Design the rest that holds a drone's rear arm when it is folded for transport. The arm is a 40 mm carbon tube with a motor at its end. It swings in horizontally toward the frame's side beam and must stay there without a strap, yet pull out by hand.

Take as datum the beam's outer face at mid-height. The folded tube's axis is level, 29 mm off the face, and lies 6 degrees aslant to the beam. The face is 50 mm high between decks that stand 2 mm proud, with four M3 threads 21.75 mm above and below the datum and 14.3 mm to either side. Stay within 60 mm of the face, as the front arm folds past outside.

Carried at a 15 degree lean, the arm pulls outward with about 20 N. The tube must not be scratched. Expect sun, spray and cold mornings. One serves each side: 1,200 a year.

The rest has to spread, snap back and spare the carbon, which points to a hard TPU. It is moulded in one piece, as the snap, feet and lead-in come with the shape.

Two fingers form a ring round the tube, 22 mm wide, with a 34 mm mouth facing outward. The 40 mm tube thus spreads each finger by about 3 mm on its way in. Flared tips guide it to the mouth. The force to pull it out must be tested against the 20 N.

The bore is 40.3 mm in the middle and opens to 42.5 mm at both ends. Over the 11 mm from the middle, a tube 6 degrees aslant moves sideways by 1.2 mm, and the flare makes room for that.

Two feet, 5 mm thick and 36 mm long, lie above and below the datum on the beam's threads, each braced to the ring by a strut. The walls taper away from the middle plane, where the mould parts. The four screw holes run across the mould's pull, so they are drilled afterwards.

The model, in FreeCAD:

```python
"""Arm cradle."""

from math import radians, tan
import FreeCAD as App
import Part
from FreeCAD import Vector

SIDES = (1, -1)
TUBE_D = 40
CLEAR = {3: 3.4, 4: 4.5, 5: 5.5}
GAP = 50
CEILING = GAP / 2
BEAM_FLANGE = 6.5
CRADLE_REACH = 29
CRADLE_W = 22
CRADLE_D = 54
CRADLE_MOUTH = 34
CRADLE_FOOT, CRADLE_SCREW = (5, 36), (CEILING - BEAM_FLANGE / 2, 14.3)  # thickness, length; across, along


def mirrored(half):
    """A symmetric outline from its +x half."""
    return [*half, *((-x, y) for x, y in reversed(half))]


def outline(corners, z, inset=0.0):
    """A closed wire at height z from corners (u, v), its edges moved in by inset."""
    points = [Vector(u, v, 0) for u, v in corners]
    hand = 1 if sum(a.cross(b).z for a, b in zip(points, points[1:] + points[:1])) > 0 else -1
    moved = []
    for k, p in enumerate(points):
        u = (p - points[k - 1]).normalize()
        v = (points[(k + 1) % len(points)] - p).normalize()
        shift = Vector(0, 0, hand).cross(u + v) * (inset / (1 + u.dot(v)))
        moved.append(p + shift + Vector(0, 0, z))
    return Part.makePolygon(moved + moved[:1])


def drafted(corners, z0, z1, draft):
    """A prism that narrows from z0 to z1."""
    lean = abs(z1 - z0) * tan(radians(draft))
    return Part.makeLoft([outline(corners, z0), outline(corners, z1, lean)], True, True)


def oblong(x, y):
    return [(x[0], y[0]), (x[1], y[0]), (x[1], y[1]), (x[0], y[1])]


CRADLE_SCREWS = [(s * CRADLE_SCREW[0], t * CRADLE_SCREW[1]) for s in SIDES for t in SIDES]


def cradle_moulding():
    """A folded rear arm snaps in between two fingers. x stands off the side beam, y is up and z runs along the beam; the bore flares, as the arm lies aslant."""
    x, mouth, (sole, length) = CRADLE_REACH, CRADLE_MOUTH / 2, CRADLE_FOOT
    ring = Part.makeCone(CRADLE_D / 2, (CRADLE_D - 0.3) / 2, CRADLE_W / 2, Vector(x, 0, 0))
    side = [
        drafted(oblong((0, sole), (18, CEILING - 0.3)), 0, length / 2, draft=0.6),
        drafted([(1, 18.6), (12.5, 17.5), (15, 21.5), (1, 23)], 0, CRADLE_W / 2, draft=0.7),  # strut
        drafted([(x + 8, mouth - 2), (x + 22, mouth + 3.4), (x + 20, mouth + 7.5), (x + 8, mouth + 6)], 0, CRADLE_W / 2, draft=0.7),  # lead-in
    ]
    other_side = [s.mirror(Vector(0, 0, 0), Vector(0, 1, 0)) for s in side]
    half = ring.multiFuse(side + other_side).removeSplitter()
    half = half.cut(Part.makeCone((TUBE_D + 0.3) / 2, (TUBE_D + 2.5) / 2, CRADLE_W / 2, Vector(x, 0, 0)))
    opening = [(x + u, v) for v, u in mirrored([(mouth, 0), (mouth, 11), (mouth + 8, 31)])]
    half = half.cut(drafted(opening, 0, CRADLE_W / 2, draft=-0.7))
    return half.fuse(half.mirror(Vector(0, 0, 0), Vector(0, 0, 1))).removeSplitter()


cradle = cradle_moulding()
for y, z in CRADLE_SCREWS:
    cradle = cradle.cut(Part.makeCylinder(CLEAR[3] / 2, CRADLE_FOOT[0], Vector(0, y, z), Vector(1, 0, 0)))

result = cradle
Part.show(result)
```
